Two swivel casters carry the front of a driverless vehicle, and this piece passes their load into the welded chassis. Sizes count from the middle of the drive axle, x right, y rear, z from the floor.

- Caster tops are at z = 100, centred at (±155, −212), each with four M6 screws from below on a 60 mm square. The wheel trails 20 mm in any direction.
- Worst load: 920 N up on one caster.
- A cross wall stands at y = −136 to −139, from below to above this piece. Two bulkheads, x = ±140 to ±143, stand on it from y = −139 to −199, at z = 106.
- On top, M5 screws hold a cover rib at (±70, −243) and posts at (±194, −199). M4 screws hold a sounder at (±31, −185).
- The covers' inside lies at y = −265 where x = ±190, and at x = ±219 where y = −244.
- Dry, indoors. 40 a year.

920 N enters close to a bulkhead, so a flat plate does the job without ribs. The bulkhead ends 13 mm short of the caster's centre, so the load is farthest from it with the caster swivelled outward and forward: √(12² + 13²) + 20 = 37.7 mm from the bulkhead's end. A line through that end, square to this lever, crosses 164 mm of plate. Even if only 60 mm of it carries, 6 × 920 × 37.7 / (60 × 6²) gives 96 MPa, well below the 235 MPa of S235.

The 6 mm thickness fills the height between caster and bulkhead. It also gives the M6 caster screws a full diameter of thread, so they go in from below without nuts. All other screws use tapped holes too.

The plate is laser cut, 404 mm wide, and ends at y = −256. Its front corners are cut off by 12 mm where the covers curve in. Two 20 mm tabs at x = ±95 pass through the cross wall and set height and position for welding. The finished chassis is powder coated as one.

The part in CadQuery (millimetres):

```python
"""Front caster plate. z = 0 is its underside, 100 above the floor."""

import cadquery as cq

SIDES = (-1, 1)  # left and right, or front and rear
FRONT_POSTS = [(s * 194, -199) for s in SIDES]
RIB_SCREWS = [(s * 70, -243) for s in SIDES]
PLATE_T, SHEET_T = 6, 3
TAB_W = 20
PLATE_TAB_X = 95
CROSS_Y = 136
CASTER_X = 155
CASTER_Y = 212
CASTER_BOLTS = 60
CASTER_PLATE_X, CASTER_PLATE_Y, CASTER_PLATE_CORNER = 202, 256, 12
SOUNDER_W = 50
EAR = 12
SOUNDER_AT = (0, -185)

CASTERS = [(s * CASTER_X, -CASTER_Y) for s in SIDES]
CASTER_SCREWS = [(x + a * CASTER_BOLTS / 2, y + b * CASTER_BOLTS / 2) for x, y in CASTERS for a in SIDES for b in SIDES]
SOUNDER_SCREWS = [(SOUNDER_AT[0] + s * (SOUNDER_W + EAR) / 2, SOUNDER_AT[1]) for s in SIDES]

x, y, corner = CASTER_PLATE_X, CASTER_PLATE_Y, CASTER_PLATE_CORNER
half = [(x, -CROSS_Y - SHEET_T), (x, -y + corner), (x - corner, -y)]

tabs = (
    cq.Workplane("XY")
    .pushPoints([(s * PLATE_TAB_X, -CROSS_Y - SHEET_T / 2) for s in SIDES])
    .rect(TAB_W, SHEET_T)
    .extrude(PLATE_T)
)

plate = (
    cq.Workplane("XY")
    .polyline(half + [(-u, v) for u, v in half[::-1]])
    .close()
    .extrude(PLATE_T)
    .edges("|Z")
    .fillet(4)
    .union(tabs)
)

for points, d in ((CASTER_SCREWS, 6), (FRONT_POSTS + RIB_SCREWS, 5), (SOUNDER_SCREWS, 4)):
    plate = plate.cut(cq.Workplane("XY").pushPoints(points).circle(d / 2).extrude(PLATE_T))

result = plate
```
